- Closes the underside of a table-top bobbin winder and fixes it to a wooden table.
- Datum: centre of the table face, z up.
- The housing above is open below, 167.2 x 89.2 mm inside with 4.1 mm corners. Each end wall has two notches, 26.5 wide and 2.75 high, at y ±24.2; its outside is at x ±86.
- Four housing bosses end at z 58, at (-62, ±35), (74.5, -6) and (74.5, 35). They are 5.9 mm across there, with pilots for 2.9 x 9.5 mm screws. A column 15 mm across is free below each.
- The motor's end bearing comes down to z 8.6 at (-46.6, 11.2), and its two terminals as far at (-46.6, -1.8) and (-46.6, 24.2).
- Table screws are 3.5 mm, driven from above beside the housing; each may pull 70 N.
- Housing screws are driven from below with a 1/4 inch bit.
- Mains wiring lies inside, and lint outside. 20,000 a year.

The bosses end 58 mm above the table but the screws are only 9.5 mm long, so the base has to reach up to them. Four hollow towers do that, 12 mm across with 1.5 mm walls. Their wells taper from 9 to 7.8 mm, which admits the bit, and end in 2 mm floors under the screw heads. A funnel at each top, 7.4 mm wide at the mouth, finds its boss as the box is closed blind.

ABS V0 suits the mains wiring. The part has no undercuts, so a two-plate injection mould makes it, with pins coring the towers.

The plate is 4 mm thick inside the housing and 0.25 mm clear of it all round. A rim up to z 6 stiffens it and keeps lint out. Four ears, 2.5 mm thick, pass through the notches, with 4.5 mm holes at x ±90. A 70 N pull acts 6.7 mm from the plate's edge: 470 N mm on 27 mm³ is 17 MPa, which ABS carries.

The plate behind the ears has to be thicker than they are. Only the towers hold it, and the left ones stand 28 mm in from their ears' screws. Beside such a tower's foot, 70 N x 22 mm = 1540 N mm bends half the plate's width. At 2.5 mm that width has 44 x 2.5²/6 = 46 mm³, which gives 33 MPa on average and more close to the foot, while ABS V0 yields near 40 MPa. At 4 mm it has 117 mm³, and the average is 13 MPa, a third of yield. The thicker plate takes 20.6 cm³ more ABS and cools more slowly in the mould. It stays 4.6 mm below the motor.

CAD program (build123d, mm):

```python
"""Base."""

from build123d import *

LENGTH = 172
DEPTH = 94
CORNER_R = 6.5
SIDE_DRAFT = 0.6
WALL, DRAFT, ROOT_R = 2.4, 1, 0.6
SCREW_HOLE = 3.4
BASE_T, BASE_GAP = 2.5, 0.25
PLATE_T = 4  # inside the housing, where only the towers hold the plate; the ears are BASE_T thick
RIM_T, RIM_H = 1.3, 3.5
EAR_Y, EAR_W, EAR_APEX, EAR_R = 24.2, 26, 13.5, 7.5
EAR_HOLE_X, EAR_HOLE_D = LENGTH / 2 + 4, 4.5
TOWERS = [(-62, -35), (-62, 35), (74.5, -6), (74.5, 35)]  # under the housing's bosses
TOWER_D, TOWER_WALL, TOWER_TOP, TOWER_FLOOR = 12, 1.5, 58, 2  # the wells take a 1/4 inch bit
SOCKET_D, SOCKET_H, SOCKET_SLOPE = 7.4, 2, 12  # funnels that find the housing's bosses


def rounded(corners):
    """A face from (x, y, radius) corners, counter-clockwise."""
    with BuildSketch() as face:
        Polygon(*[c[:2] for c in corners], align=None)
        for x, y, radius in corners:
            if radius:
                fillet(face.vertices().sort_by_distance((x, y, 0))[0], radius)
    return face.sketch


def rings(part, z, diameter):
    """The part's circular edges of that diameter at that height."""
    return [e for e in part.edges().filter_by(GeomType.CIRCLE) if abs(e.radius - diameter / 2) + abs(e.arc_center.Z - z) < 0.01]


inset = WALL + BASE_GAP
half = EAR_W / 2
ear = rounded([(-2 * WALL, -half, 0), (0.3, -half, 0.5), (1.2, 2.4 - half, 4), (EAR_APEX, 0, EAR_R),
               (1.2, half - 2.4, 4), (0.3, half, 0.5), (-2 * WALL, half, 0)])
with BuildPart() as part:
    with BuildSketch():
        RectangleRounded(LENGTH - 2 * inset, DEPTH - 2 * inset, CORNER_R - inset)
        for turn in (0, 180):
            with Locations(Rot(Z=turn)), Locations((LENGTH / 2, -EAR_Y), (LENGTH / 2, EAR_Y)):
                add(ear)
        with GridLocations(2 * EAR_HOLE_X, 2 * EAR_Y, 2, 2):
            Circle(EAR_HOLE_D / 2, mode=Mode.SUBTRACT)
    extrude(amount=BASE_T)
    # Rim that stiffens the plate and keeps lint out
    with BuildSketch(Plane.XY.offset(BASE_T)):
        RectangleRounded(LENGTH - 2 * inset, DEPTH - 2 * inset, CORNER_R - inset)
        offset(amount=-RIM_T, mode=Mode.SUBTRACT)
    extrude(amount=RIM_H, taper=DRAFT)
    # Thicker plate within the rim, its edge buried in the rim's middle
    with BuildSketch(Plane.XY.offset(BASE_T)):
        RectangleRounded(LENGTH - 2 * inset - RIM_T, DEPTH - 2 * inset - RIM_T, CORNER_R - inset - RIM_T / 2)
    extrude(amount=PLATE_T - BASE_T)
    # Screw towers
    with BuildSketch(Plane.XY.offset(PLATE_T)), Locations(TOWERS):
        Circle(TOWER_D / 2)
    extrude(amount=TOWER_TOP + SOCKET_H - PLATE_T, taper=SIDE_DRAFT)
    fillet(rings(part, PLATE_T, TOWER_D), ROOT_R)
    with BuildSketch(), Locations(TOWERS):
        Circle(TOWER_D / 2 - TOWER_WALL)
    extrude(amount=TOWER_TOP - TOWER_FLOOR, taper=SIDE_DRAFT, mode=Mode.SUBTRACT)
    with BuildSketch(Plane.XY.offset(TOWER_TOP + SOCKET_H)), Locations(TOWERS):
        Circle(SOCKET_D / 2)
    extrude(amount=-SOCKET_H, taper=SOCKET_SLOPE, mode=Mode.SUBTRACT)
    with Locations([(x, y, TOWER_TOP) for x, y in TOWERS]):
        Hole(SCREW_HOLE / 2)

result = part.part
```
